- Closes the back of a round camera pod and carries the camera, so that both draw out together. It must fit the left and the right pod.
- Datum: the pod's axis and its tilt axis, forward positive; mm.
- Pod tube: bore 80, outside 86, ends at −73. It has 3.4 holes for M3 screws at −68: at 90° (up) and −45° on one pod, at 90° and 225° on the other.
- Seal: an O-ring of 77 × 1.5, forward of those screws.
- Camera bracket: 3 thick, lies at −78, with M3 screws at (±10, −10).
- An M8 breather or microphone, thread 8 or 14 long, enters on the axis from behind.
- Room: a sun shield of 47 inside radius arches over it.
- Load: about 0.4 kg of camera and bracket.
- Rain and sun; dry inside.
- 400 a year.

Water reaches the side screws, since they lie behind the O-ring. Every M3 hole is therefore blind: 5.6 mm of thread from the side, and 6 mm into the floor. To leave metal under them, the floor is 10 mm thick, and the spigot's wall is nearly 9 mm.

Three side threads, at 90°, −45° and 225°, let one part serve both pods. Each pod uses two.

The cap is turned from 6061 bar, and a drill jig sets the holes. Its spigot is 79.9 mm across and 14 long, enough for the O-ring groove and the screws behind it. The 88 mm flange covers the tube's end and stays 3 mm inside the sun shield.

A recess 62 mm across reaches down to the floor at −78, where the camera bracket lies flat. The central M8 hole goes right through for breather or microphone. The outside is polished to match the pod.

CAD program (OpenSCAD, mm):

```openscad
// Rear cap.

$fn = 192;
eps = 0.01;

POD_BORE = 80;
POD_HALF = 73;
POD_CAP_D = 88;
POD_END = 88;
POD_SPIGOT_END = 59;
POD_SCREW_Z = 68;
POD_SIDE_SCREW = -45;
POD_GROOVE = 62.5;
REAR_CAP_FLOOR = -78;
SLED_SCREWS = [[-10, -10], [10, -10]];
M3_PITCH = 0.5;

// A hole from the origin down along -z.
module drill(d, depth) {
    translate([0, 0, -depth]) cylinder(d = d, h = depth + eps);
}

// Blind threads, drilled three pitches deeper.
module tap(m, pitch, depth) {
    drill(m, depth);
    drill(m - pitch, depth + 3 * pitch);
}

// A groove for a 1.5 O-ring in a spigot that enters that bore, going up.
function ring_groove(bore, z) =
    let (land = bore / 2 - 0.05, floor_r = bore / 2 - 1.2)
    [[land, z - 1], [floor_r, z - 1], [floor_r, z + 1], [land, z + 1]];

CAP_OUTSIDE = concat(
    [[POD_BORE / 2 - 0.55, POD_SPIGOT_END], [POD_BORE / 2 - 0.05, POD_SPIGOT_END + 1]],
    ring_groove(POD_BORE, POD_GROOVE),
    [[POD_BORE / 2 - 0.05, POD_HALF],
     [POD_CAP_D / 2 - 0.5, POD_HALF], [POD_CAP_D / 2, POD_HALF + 0.5],
     [POD_CAP_D / 2, POD_END - 2], [POD_CAP_D / 2 - 2, POD_END]]
);
REAR_CAP = concat(
    [for (p = CAP_OUTSIDE) [p[0], -p[1]]],
    [[4, -POD_END], [4, REAR_CAP_FLOOR], [31, REAR_CAP_FLOOR], [31, -POD_SPIGOT_END]]
);
CAP_SCREW_ANGLES = [90, POD_SIDE_SCREW, 180 - POD_SIDE_SCREW];

difference() {
    rotate_extrude() polygon(REAR_CAP);

    for (p = SLED_SCREWS)
        translate([p[0], p[1], REAR_CAP_FLOOR]) tap(3, M3_PITCH, 6);

    for (angle = CAP_SCREW_ANGLES)
        rotate([0, 0, angle])
            translate([POD_BORE / 2, 0, -POD_SCREW_Z])
                rotate([0, 90, 0]) tap(3, M3_PITCH, 5.6);
}
```
